- Second wheel of a servo's gear train. It turns round a fixed tower and passes 0.26 N m at stall to a pinion above. Needed: 50,000 a year.
- Datum: its own axis, and the underside of its teeth; mm.
- Driven at 4:1 by a 12-tooth pinion: module 0.3, 20°, profile shift +0.55, 4.48 outside, axis 9.0 away, toothed from −0.35 to 1.55. Force 40 N.
- Tower: 7.2 diameter, rising through the middle to a bush whose top is at 3.65.
- Output side: a pinion's toothed stub on the same axis, from 3.65 to 5.95; 11 teeth, module 0.3, shift +0.55, turned to 3.62.
- Next shaft, 9.0 away: a 6.95 pinion from 1.55 upward, and a large wheel that passes overhead at 6.3.
- Another wheel runs below, its top at −0.35.
- 820 rpm, greased.

The driving pinion is low and the driven stub is above the tower, so the wheel becomes a cup: a toothed rim at the bottom, a hollow hub over the tower, and a web on top that grips the stub.

The rim has 48 teeth with a shift of −0.55, which matches the pinion at 9 mm centres. It is 1.2 thick. At 40 N that is 40/(1.2 × 0.3) = 111 MPa before the form factor, about 330 at the root. Brass would be close to yielding, so I use 16MnCr5, hobbed and case-hardened.

The hub is 10 mm outside, 0.5 clear of the neighbouring pinion, and 7.8 inside, 0.3 clear of the tower. Its hollow ends at 3.85, 0.2 above the bush, and its top at 5.95 leaves 0.35 under the wheel overhead.

The remaining 2.1 mm of web is broached to the stub's 11 teeth at 3.6 mm, a 0.02 press. The teeth carry the torque, so the press only has to hold the two together.

CAD program (CadQuery, mm):

```python
"""Wheel 2."""

import math
import cadquery as cq

LEAD_IN = 0.3
PROUD = 0.1
STAGES = [(0.3, 9, 51, 0.5, 3.5), (0.3, 12, 48, 0.55, 4.48), (0.3, 11, 49, 0.55, 4.17), (0.5, 11, 33, 0.5, 6.95)]
PRESSURE_ANGLE = 20
THINNING = {0.3: 0.025, 0.5: 0.012}         # of each gear's teeth, by module: 0.33 degrees at the output, 0.55 with the bearings' play
BUSH_H = 2.2
END_PLAY, FACE_GAP, GEAR_GAP = 0.25, 0.35, 0.2   # of the gears between their bushes; between wheels that overlap; over the tower's bush
LOWER_BUSH_Z, TOWER_BUSH_Z, UPPER_BUSH_Z = 22.7, 27.8, 35.7
WHEEL1_H = 1
WHEEL2_H, WHEEL2_BORE, WHEEL2_PILOT = 1.2, 3.6, 3.1
WHEEL3_H = 2.7
GEAR1_Z, GEAR2_Z, GEAR_TOP_Z = LOWER_BUSH_Z + BUSH_H, TOWER_BUSH_Z + BUSH_H, UPPER_BUSH_Z - END_PLAY
WHEEL1_Z, WHEEL3_Z = GEAR1_Z + PROUD, GEAR_TOP_Z - PROUD - WHEEL3_H
WHEEL2_Z = WHEEL1_Z + WHEEL1_H + FACE_GAP
HUB_D, HUB_ROOM_D, HUB_Z = 10, 7.8, WHEEL3_Z - FACE_GAP
HUB_H, HUB_ROOM_H = HUB_Z - WHEEL2_Z, GEAR2_Z + GEAR_GAP - WHEEL2_Z


def polar(radius, angle):
    return radius * math.cos(angle), radius * math.sin(angle)


def wheel_d(stage):
    module, _, teeth, shift, _ = STAGES[stage]
    return module * (teeth + 2 - 2 * shift)


def gear_outline(module, teeth, shift, outside_d):
    """Involute teeth, the first one on +X."""
    alpha = math.radians(PRESSURE_ANGLE)
    pitch_r, tip_r = module * teeth / 2, outside_d / 2
    base_r, root_r = pitch_r * math.cos(alpha), pitch_r + module * (shift - 1.25)
    thickness = module * (math.pi / 2 + 2 * shift * math.tan(alpha)) - THINNING[module]

    def half_angle(radius):
        roll = math.acos(min(base_r / radius, 1))
        return thickness / (2 * pitch_r) + math.tan(alpha) - alpha - math.tan(roll) + roll

    fillet_r, step = root_r + 0.25 * module, 2 * math.pi / teeth
    foot_r = max(base_r, fillet_r)
    middle_r = 0.55 * foot_r + 0.45 * tip_r
    outline = cq.Workplane("XY").moveTo(*polar(fillet_r, -half_angle(fillet_r)))
    for n in range(teeth):
        def flank(radius, side):
            return polar(radius, n * step + side * half_angle(radius))

        if foot_r > fillet_r:
            outline = outline.lineTo(*flank(foot_r, -1))
        outline = (
            outline.threePointArc(flank(middle_r, -1), flank(tip_r, -1))
            .threePointArc(polar(tip_r, n * step), flank(tip_r, 1))
            .threePointArc(flank(middle_r, 1), flank(foot_r, 1))
        )
        if foot_r > fillet_r:
            outline = outline.lineTo(*flank(fillet_r, 1))
        outline = outline.threePointArc(
            polar(root_r, (n + 0.5) * step), polar(fillet_r, (n + 1) * step - half_angle(fillet_r))
        )
    return outline.close()


def wheel_outline(stage):
    module, _, teeth, shift, _ = STAGES[stage]
    return gear_outline(module, teeth, -shift, wheel_d(stage))


def serration(wheel, bore, pilot, height):
    """The hole in a stage's wheel that takes the toothed stub of the next pinion, a tooth of which lies in line with a gap of the wheel."""
    module, teeth, _, shift, _ = STAGES[wheel + 1]
    return (
        gear_outline(module, teeth, shift, bore)
        .extrude(height)
        .rotate((0, 0, 0), (0, 0, 1), -180 / STAGES[wheel][2])
        .union(cq.Workplane("XY").circle(pilot / 2).extrude(height))
    )


# its tall hollow hub covers the fixed tower
hub = cq.Workplane("XY").circle(HUB_D / 2).extrude(HUB_H).faces(">Z").edges().chamfer(LEAD_IN)
hub_room = cq.Workplane("XY").circle(HUB_ROOM_D / 2).extrude(HUB_ROOM_H)

result = (
    wheel_outline(1)
    .extrude(WHEEL2_H)
    .union(hub)
    .cut(hub_room)
    .cut(serration(1, WHEEL2_BORE, WHEEL2_PILOT, HUB_H))
)
```
